This tray carries two desktop switches in a 19-inch rack, by the front posts alone. Datum: middle of the panel's lower front edge; x sideways, y back, z up.

- Rack: panel 482.6 x 43.65 mm, M6 screws on 465.1 x 31.75 mm, 450 mm between posts, depth up to 250 mm, nothing below z 0.
- Switches: 180 x 120 x 30 mm at x ±130.5. Ports lie within 167 mm, 4.9 to 22 mm above the base; side vents from 13.5 mm up, y 57 to 108.
- Behind each: a tied adapter, 50 x 75 x 28 mm, pushed and pulled with 50 N.
- Coupler noses, 14.5 x 16 mm, at x ±9.5 from z 13.5.
- M4 studs at (±25, 23.3), (±25.9, 48), (±160, 133.5); M3 threads at (70.5, 15), (190.5, 15).

Load 3 kg; rear sag under 0.8 mm. Indoors; 2,000 a year.

Stiffness from front posts alone decides the shape. I fold it from one 1.5 mm DC01 sheet, laser cut and powder coated; 2,000 a year doesn't pay for dies.

The side walls are the beams, 20 mm high, dropping to 15 mm beside the vents. At the front each rises to a nose with a 0.5 mm root gap, to be TIG welded to the panel. A 9 mm lip stiffens the rear edge.

The windows are 170 x 21 mm, smaller than the case all round, so the panel stops the switch when a plug is pulled. Wall and guide tab leave 1.2 mm of sideways play.

Each adapter sits between a stop tab and the lip. Eyes cut through the bend of a third tab take its ties, so no tie passes below the floor. An opening in front of each stop and guide tab admits the brake's die. Reliefs 1.2 mm wide end the long panel bends.

The model, in FreeCAD:

```python
"""Tray."""

import math

import FreeCAD as App
import Part
from FreeCAD import Vector

T, BEND_R = 1.5, 1.3
BEND = T + BEND_R  # from the outside corner to where a bend ends
CORNER_R, SMALL_R = 1.5, 0.5
PANEL_W, PANEL_H = 482.6, 43.65
RACK_PITCH, RACK_SLOT = (465.1, 31.75), (10, 7)
RELIEF_W, RELIEF_H = 1.2, 3.5
BAY_X, WINDOW_Z, WINDOW = 130.5, 16.5, (170, 21)
COUPLER_X, COUPLER_Z = 9.5, 13.5  # middle and lower edge of a coupler's face
NOSE_HOLE, NOSE_PLAY = (15.2, 16.8), 0.4
SWITCH_W = 180
SWITCH_D = 120
SWITCH_BACK = T + SWITCH_D
ADAPTER = (50, 75, 28)
BAY_PLAY, WALL_H = 0.6, 20
WALL_X = BAY_X + SWITCH_W / 2 + BAY_PLAY + T  # outside face
FLOOR_X = WALL_X - BEND
FLANGE_D, FLANGE_X = 8, 221
WALL_TOP, GUSSET_Y = 41.5, 42  # it ends under the top flange, and so is free to overbend
WALL_FRONT, WALL_BEND_Y = 4.5, 10  # the wall clears the ear in the flat, and its punch clears the top flange
NOSE_Z = 25
WELD_GAP = 0.5
DIP_Y, DIP_H = (50, 115), 15  # the wall is low beside the switch's vents
DEPTH, TAB_H, TAB_GAP = 217, 8, 4
LIP_H, CORD_X = 9, (55, 160)  # the lip stays below the mains plug; cords are tied to its eyes
WALL_END = DEPTH - BEND - RELIEF_W  # where the wall's bend ends, short of the lip's
TAB_ROOM = 14  # the opening in front of a tab admits the brake's die
GUIDE_X, GUIDE_Y, GUIDE_L = BAY_X - SWITCH_W / 2 - BAY_PLAY, 64, 88
OPENING, OPENING_Y = (120, 42), 171
AIR_SLOT, AIR_SLOT_AT = (20, 7), (163, 21)
HOLE_D, HOLES = 4, [(26.5, 175), (33.5, 175), (203, 205)]  # the last one hangs the tray in the oven
ADAPTER_PLAY, STOP_L = 0.75, 16
ADAPTER_Y = DEPTH - T - ADAPTER_PLAY - ADAPTER[1] / 2
STOP_Y = ADAPTER_Y - ADAPTER[1] / 2 - ADAPTER_PLAY - T
TIE_TAB_X, TIE_TAB_L, TIE_TAB_H, TIE_PITCH = 81, 34, 20, 18
EYE = (5, 5, 5.5)  # wide, deep, high: cut through a bend, so that no tie passes beneath the floor
M4 = 4
SLOT_Y = 12
SLOT_TRAVEL = 6
HEM_R = 0.75
BLANK_SCREW_X = 60
BLANK_Y = T + 2 * HEM_R  # front of the angle
M3 = 3
CATCH_Y = 8.1
SHOULDER_Y = 10
BRACKET_STUD_X = 25
BRACKET_Y = (CATCH_Y + SHOULDER_Y - T) / 2
SIDE_RETAINER, REAR_RETAINER = (GUIDE_X - T - 0.5, 48), (160, SWITCH_BACK)
SIDES = (-1, 1)
X, Y, Z = Vector(1, 0, 0), Vector(0, 1, 0), Vector(0, 0, 1)


def pair(x, y):
    return [(-x, y), (x, y)]


BLANK_AT = [(BAY_X + x, BLANK_Y + y) for x, y in pair(BLANK_SCREW_X, SLOT_Y)]
STUD_AT = (pair(BRACKET_STUD_X, BRACKET_Y + SLOT_Y + SLOT_TRAVEL / 2)
           + pair(SIDE_RETAINER[0] - SLOT_Y, SIDE_RETAINER[1])
           + pair(REAR_RETAINER[0], REAR_RETAINER[1] + SLOT_Y))


def edges_along(shape, axis):
    """The edges whose ends lie on a line parallel to the axis."""
    return [e for e in shape.Edges
            if (e.Vertexes[-1].Point - e.Vertexes[0].Point).cross(axis).Length < 1e-6]


def rounded(box, axis, radius):
    """The box with its four edges along the axis filleted."""
    return box.makeFillet(radius, edges_along(box, axis))


def make_slot(at, along, normal, length, width):
    """A slot of overall length, centred on a point and as deep as the sheet."""
    half = along * ((length - width) / 2)
    tip = along * (width / 2)
    side = normal.cross(along) * (width / 2)
    a, b = at - half, at + half
    wire = Part.Wire([
        Part.LineSegment(a + side, b + side).toShape(),
        Part.Arc(b + side, b + tip, b - side).toShape(),
        Part.LineSegment(b - side, a - side).toShape(),
        Part.Arc(a - side, a - tip, a + side).toShape(),
    ])
    return Part.Face(wire).extrude(normal * T)


def make_holes(points, diameter):
    return [Part.makeCylinder(diameter / 2, T, Vector(x, y, 0)) for x, y in points]


def folded(along, x, y, run, rise):
    """Section of sheet with a square bend, from its outside corner and the signed lengths of its legs."""
    sx, sy = math.copysign(1, run), math.copysign(1, rise)

    def point(u, v):
        return along * u + Z * v

    def middle(radius):
        d = BEND - radius / math.sqrt(2)
        return point(x + sx * d, y + sy * d)

    a = point(x + run, y)
    b = point(x + sx * BEND, y)
    c = point(x, y + sy * BEND)
    d = point(x, y + rise)
    e = point(x + sx * T, y + rise)
    f = point(x + sx * T, y + sy * BEND)
    g = point(x + sx * BEND, y + sy * T)
    h = point(x + run, y + sy * T)
    return Part.Face(Part.Wire([
        Part.LineSegment(a, b).toShape(),
        Part.Arc(b, middle(BEND), c).toShape(),
        Part.LineSegment(c, d).toShape(),
        Part.LineSegment(d, e).toShape(),
        Part.LineSegment(e, f).toShape(),
        Part.Arc(f, middle(BEND_R), g).toShape(),
        Part.LineSegment(g, h).toShape(),
        Part.LineSegment(h, a).toShape(),
    ]))


def make_tab(length, height, foot=TAB_GAP + T, eyes=()):
    """A tab bent up from the floor; its face at y = 0 looks toward -y, and eyes for cable ties lie at the given x."""
    tab = folded(Y, 0, 0, foot, height).translated(X * (-length / 2)).extrude(X * length)
    tab = tab.makeFillet(
        CORNER_R, [e for e in edges_along(tab, Y) if e.CenterOfMass.z > height - 0.1]
    )
    for x in eyes:
        tab = tab.cut(Part.makeBox(*EYE, Vector(x - EYE[0] / 2, 0, 0)))
    return tab


def place(part, at, turn):
    """The part turned about z, then moved to a point of the floor."""
    return part.rotated(Vector(0, 0, 0), Z, turn).translated(Vector(at[0], at[1], 0))


lip_foot = 2 * TAB_GAP
tabs = [((BAY_X, STOP_Y), 0, STOP_L), ((GUIDE_X, GUIDE_Y), 90, GUIDE_L)]

# The right half: floor and bottom bend, top flange, and the panel between them
floor = folded(Y, 0, 0, DEPTH - lip_foot, 2 * BEND).extrude(X * FLOOR_X)
flange = folded(Y, 0, PANEL_H, FLANGE_D, -2 * BEND).extrude(X * FLANGE_X)
panel = Part.makeBox(PANEL_W / 2, T, PANEL_H)
panel = panel.makeFillet(
    CORNER_R, [e for e in edges_along(panel, Y) if e.CenterOfMass.x > PANEL_W / 2 - 0.1]
)
for x, z in (FLOOR_X, 0), (FLANGE_X, PANEL_H):
    panel = panel.cut(
        Part.makeBox(x + RELIEF_W, T, 2 * BEND, Vector(0, 0, z - BEND))
    ).cut(
        make_slot(Vector(x + RELIEF_W / 2, 0, z), Z, Y, 2 * RELIEF_H, RELIEF_W)
    )
for side in SIDES:
    at = Vector(RACK_PITCH[0] / 2, 0, PANEL_H / 2 + side * RACK_PITCH[1] / 2)
    panel = panel.cut(make_slot(at, X, Y, *RACK_SLOT))
for x, z, size in (
    (BAY_X, WINDOW_Z, WINDOW),
    (COUPLER_X, COUPLER_Z - NOSE_PLAY + NOSE_HOLE[1] / 2, NOSE_HOLE),
):
    window = Part.makeBox(size[0], T, size[1], Vector(x - size[0] / 2, 0, z - size[1] / 2))
    panel = panel.cut(rounded(window, Y, SMALL_R))

# Side wall
wall_bend = (
    folded(X, WALL_X, 0, FLOOR_X - T - WALL_X, 2 * BEND)
    .translated(Y * WALL_BEND_Y)
    .extrude(Y * (WALL_END - WALL_BEND_Y))
)
slope, nose = WALL_H - DIP_H, T + WELD_GAP
outline = [
    (WALL_FRONT, RELIEF_H), (WALL_BEND_Y, RELIEF_H), (WALL_BEND_Y, BEND),
    (WALL_END, BEND), (WALL_END, RELIEF_H), (DEPTH, RELIEF_H), (DEPTH, WALL_H),
    (DIP_Y[1], WALL_H), (DIP_Y[1] - slope, DIP_H), (DIP_Y[0] + slope, DIP_H), (DIP_Y[0], WALL_H),
    (GUSSET_Y, WALL_H), (WALL_BEND_Y, WALL_TOP), (nose, WALL_TOP), (nose, NOSE_Z), (WALL_FRONT, NOSE_Z - T),
]
wall = Part.Face(
    Part.makePolygon([Vector(WALL_X - T, y, z) for y, z in outline + outline[:1]])
).extrude(X * T)
wall = wall.makeFillet(
    CORNER_R,
    [e for e in edges_along(wall, X) if DIP_H - 0.1 < e.CenterOfMass.z < WALL_H + 0.1],
)
tray = floor.fuse(flange).fuse(panel).fuse(wall_bend).fuse(wall)

# Floor: openings and holes; stop tab, guide tab and tie tab
opening = Part.makeBox(*OPENING, T, Vector(BAY_X - OPENING[0] / 2, OPENING_Y - OPENING[1] / 2, 0))
tray = (
    tray
    .cut(rounded(opening, Z, CORNER_R))
    .cut(make_slot(Vector(*AIR_SLOT_AT, 0), X, Z, *AIR_SLOT))
    .cut(make_holes(HOLES, HOLE_D))
)
for at, turn, length in tabs:
    room = Part.makeBox(
        length + 2 * TAB_GAP, TAB_ROOM + TAB_GAP + T, T,
        Vector(-length / 2 - TAB_GAP, -TAB_ROOM, 0),
    )
    tray = tray.cut(place(rounded(room, Z, CORNER_R), at, turn))
for at, turn, length in tabs:
    tray = tray.fuse(place(make_tab(length, TAB_H), at, turn))
tie_foot = TIE_TAB_X - (BAY_X - OPENING[0] / 2)
tie_tab = make_tab(TIE_TAB_L, TIE_TAB_H, tie_foot, [s * TIE_PITCH / 2 for s in SIDES])
tray = tray.fuse(place(tie_tab, (TIE_TAB_X, OPENING_Y), 90))
tray = tray.fuse(tray.mirror(Vector(0, 0, 0), X))

# Rear lip, stud holes, and the tapped holes that leave the spare bay flat once its blank is off
lip = make_tab(2 * FLOOR_X, LIP_H, lip_foot, [s * x for s in SIDES for x in CORD_X])
tray = (
    tray.fuse(place(lip, (0, DEPTH), 180))
    .cut(make_holes(STUD_AT, M4))
    .cut(make_holes(BLANK_AT, M3))
)

result = tray.removeSplitter()
Part.show(result)
```
